On a twin-boom drone, a sloping tail panel meets the end of a round tube. This piece joins the two on the left boom. Datum: the tube's axis, x outboard, z up, y aft from the aircraft's zero, mm.
- Tube: 40 outside diameter, ending at y 1,420; bonded.
- Panel: NACA 0012, chord 290, leading edge at y 1,300. It rises inboard at 26°, and is set 4° nose down about a line 100 behind its leading edge. It begins 55 from the axis, measured up the slope.
- The panel's skins are 0.3 thick, and are bonded over this piece.
- Its spar, a 16 tube 55 behind the leading edge, reaches 30 past the panel's end.
- A servo lead 4.5 thick passes from the tube into the panel, 140 behind the leading edge.
- Air load on the panel: about 120 N.
- It stands in the airflow, in sun and rain. 60 a year.

Two hollow bodies meet here at compound angles, with a cable way between them. No simple mould would release that, so it is printed in PA12 and painted.

The round body is 46 mm across, which leaves 2.9 mm of wall over the tube. It grips the tube over 188 mm, from y 1,232 to the tube's end, so the bond is long and lightly loaded. Behind that it tapers to a small tip at y 1,605 for clean flow.

A stub of the tail's own section rises from it, with a 1.9 mm wall, the spigot's root included. At its mouth a spigot reaches 12 mm into the panel, set in by the skin and a bond line so that the outside runs through flush. Round the spar the spigot is solid, and its bore runs about 31 mm into the stub for the 30 mm of spar.

The lead turns up through a slot of 26 x 10 mm, centred 20 mm behind the tube's end, so the tube needs no hole.

The model, in FreeCAD:

```python
"""Left tail socket."""

import math
import FreeCAD as App
import Part
from FreeCAD import Vector

GLUE = 0.08  # bond line
RIM = 0.075  # half the bond line between two skins
SKIN = 0.3
TRAILING_EDGE = 2 * (SKIN + RIM)
SPIGOT = 12
PRINTED_WALL = 1.6
TAIL_TUBE_D = 40
TAIL_TUBE_ENDS = (850, 1420)
TAIL_Y = 1300
TAIL_CHORD = 290
TAIL_SLOPE = 26
TAIL_INCIDENCE, TAIL_PIVOT = 4, 100  # nose down, about a line this far behind the leading edge at the booms: it trims the middle of the loading range
TAIL_THICK = 0.12  # NACA 0012
SOCKET_D = 46
SOCKET_ENDS = (1232, 1605)
SOCKET_STUB = 55
TAIL_SPAR_Y = 55
TAIL_SPAR_D = 16
TAIL_CABLE_Y = 140
UPPER, LOWER = 1, -1


def curve(points, ends):
    """A cubic spline through the points at the parameters 0, 1, 2..., with these derivatives at its ends."""
    last = len(points) - 1
    rates, shares = [ends[0]], [0.0]
    for k in range(1, last):
        share = 1 / (4 - shares[-1])
        rates.append(((points[k + 1] - points[k - 1]) * 3 - rates[-1]) * share)
        shares.append(share)
    rates.append(ends[1])
    for k in range(last - 1, 0, -1):
        rates[k] = rates[k] - rates[k + 1] * shares[k]
    after = [p + m * (1 / 3) for p, m in zip(points, rates)]
    before = [p - m * (1 / 3) for p, m in zip(points, rates)]
    poles = [points[0], after[0]]
    poles += [after[k] * 2 - before[k + 1] for k in range(1, last)]
    poles += [before[last], points[last]]
    spline = Part.BSplineCurve()
    spline.buildFromPolesMultsKnots(poles, [4] + [1] * (last - 1) + [4], [float(k) for k in range(last + 1)], False, 3)
    return spline.toShape()


def turned(*profile):
    """A body of revolution about y, from (radius, y) corners."""
    corners = [Vector(r, y, 0) for r, y in profile]
    face = Part.Face(Part.makePolygon(corners + corners[:1]))
    return face.revolve(Vector(0, 0, 0), Vector(0, 1, 0), 360)


def foil_z(s, side):
    """NACA four-digit section at the share s of the chord."""
    half = 5 * TAIL_THICK * (0.2969 * math.sqrt(s) - 0.126 * s - 0.3516 * s ** 2 + 0.2843 * s ** 3 - 0.1036 * s ** 4)
    return TAIL_CHORD * side * half + side * TRAILING_EDGE / 2 * s


def foil_slope(s, side):
    return (foil_z(s + 1e-5, side) - foil_z(s - 1e-5, side)) / (2e-5 * TAIL_CHORD)


def foil_curve(x, side, inset=0, end=1):
    """One side of the section at x, from the leading edge aft, `inset` under the surface."""
    points, steps = [Vector(x, inset, 0)], 16
    for k in range(1, steps + 1):
        s = end * (1 - math.cos(math.pi / 2 * k / steps))
        lean = math.atan(foil_slope(s, side))
        points.append(Vector(x, s * TAIL_CHORD + side * inset * math.sin(lean) * (k < steps), foil_z(s, side) - side * inset * math.cos(lean)))
    return curve(points, [Vector(0, 0, points[1].z - points[0].z), Vector(0, 1, math.tan(lean)) * (end * TAIL_CHORD * math.pi / 2 / steps)])


def foil_wire(x, inset=0, end=1):
    upper, lower = foil_curve(x, UPPER, inset, end), foil_curve(x, LOWER, inset, end)
    tail = Part.makeLine(upper.valueAt(upper.LastParameter), lower.valueAt(lower.LastParameter))
    return Part.Wire([upper, tail, lower])


def foil_body(x0, x1, inset=0, end=1):
    return Part.makeLoft([foil_wire(x, inset, end) for x in (x0, x1)], True, True)


def pos(x, y, z):
    return App.Placement(Vector(x, y, z), App.Rotation())


def rot(axis, angle):
    return App.Placement(Vector(0, 0, 0), App.Rotation(axis, angle))


def moved(shape, place):
    return shape.transformed(place.toMatrix())


TAIL_SET = pos(0, TAIL_Y + TAIL_PIVOT, 0) * rot(Vector(1, 0, 0), TAIL_INCIDENCE) * pos(0, -TAIL_PIVOT, 0)
TAIL_ROOT = TAIL_SET * rot(Vector(0, 1, 0), TAIL_SLOPE)  # on the left boom; its x runs down the panel


def tail_rib(x, rim):
    outline = Part.Face(foil_wire(x, SKIN + GLUE, 0.93))
    bore = Part.Face(Part.Wire([Part.makeCircle(TAIL_SPAR_D / 2 + GLUE, Vector(x, TAIL_SPAR_Y, 0), Vector(1, 0, 0))]))
    half = TAIL_SPAR_D / 2 + 2 * rim
    y0, y1 = TAIL_SPAR_Y - half, TAIL_SPAR_Y + half
    web = Part.Face(Part.makePolygon([Vector(x, y0, -30), Vector(x, y1, -30), Vector(x, y1, 30), Vector(x, y0, 30), Vector(x, y0, -30)]))
    hollow = Part.Face(foil_wire(x, SKIN + rim, 0.85)).cut(web)
    return outline.cut(bore).cut(hollow).Faces[0]


def tail_spigot(depth):
    """Plugs into a tail panel that lies on +x and takes its spar; it reaches `depth` back into its own piece."""
    return tail_rib(-depth, PRINTED_WALL).extrude(Vector(depth + SPIGOT, 0, 0))


def slot(x, y, length, width):
    """A slot face across x, with its length along y."""
    h, e = width / 2, length / 2
    a, b = Vector(x, y - e + h, -h), Vector(x, y + e - h, -h)
    c, d = Vector(x, y + e - h, h), Vector(x, y - e + h, h)
    return Part.Face(Part.Wire([
        Part.makeLine(a, b),
        Part.Arc(b, Vector(x, y + e, 0), c).toShape(),
        Part.makeLine(c, d),
        Part.Arc(d, Vector(x, y - e, 0), a).toShape(),
    ]))


def make_left_tail_socket():
    """Bonded on the tail tube; it takes the panel's spar and skins."""
    r, (front, back), bore_end = SOCKET_D / 2, SOCKET_ENDS, TAIL_TUBE_ENDS[1]
    bore, taper = TAIL_TUBE_D / 2 + GLUE, back - 125
    mouth = TAIL_ROOT * pos(-SOCKET_STUB, 0, 0) * rot(Vector(0, 1, 0), 180)
    spigot = tail_spigot(SOCKET_STUB - 10)

    part = moved(foil_body(-SOCKET_STUB, 0), TAIL_ROOT)
    part = part.cut(moved(foil_body(-SOCKET_STUB - 1, -2, PRINTED_WALL, 0.9), TAIL_ROOT))
    part = part.fuse(moved(spigot, mouth)).removeSplitter()

    # the tapered end is an arc that leaves the straight part tangentially
    corners = [(r, taper), (r, front + 25), (r - 1.2, front), (0, front), (0, back), (3, back)]
    line = Part.makePolygon([Vector(x, y, 0) for x, y in corners])
    radius = ((r - 3) ** 2 + (back - taper) ** 2) / (2 * (r - 3))
    middle = math.asin((back - taper) / radius) / 2
    arc = Part.Arc(
        Vector(3, back, 0),
        Vector(r - radius + radius * math.cos(middle), taper + radius * math.sin(middle), 0),
        Vector(r, taper, 0),
    ).toShape()
    body = Part.Face(Part.Wire(line.Edges + [arc])).revolve(Vector(0, 0, 0), Vector(0, 1, 0), 360)
    part = part.fuse(body).removeSplitter()

    part = part.cut(turned((0, front), (bore + 0.6, front), (bore, front + 1), (bore, bore_end), (bore - 1, bore_end), (bore - 1, taper + 20), (5, back - 25), (0, back - 25)))
    cable = slot(-r + 10, TAIL_CABLE_Y, 26, 10).extrude(Vector(-14, 0, 0))
    return part.cut(moved(cable, TAIL_ROOT)).removeSplitter()


result = make_left_tail_socket()
Part.show(result)
```
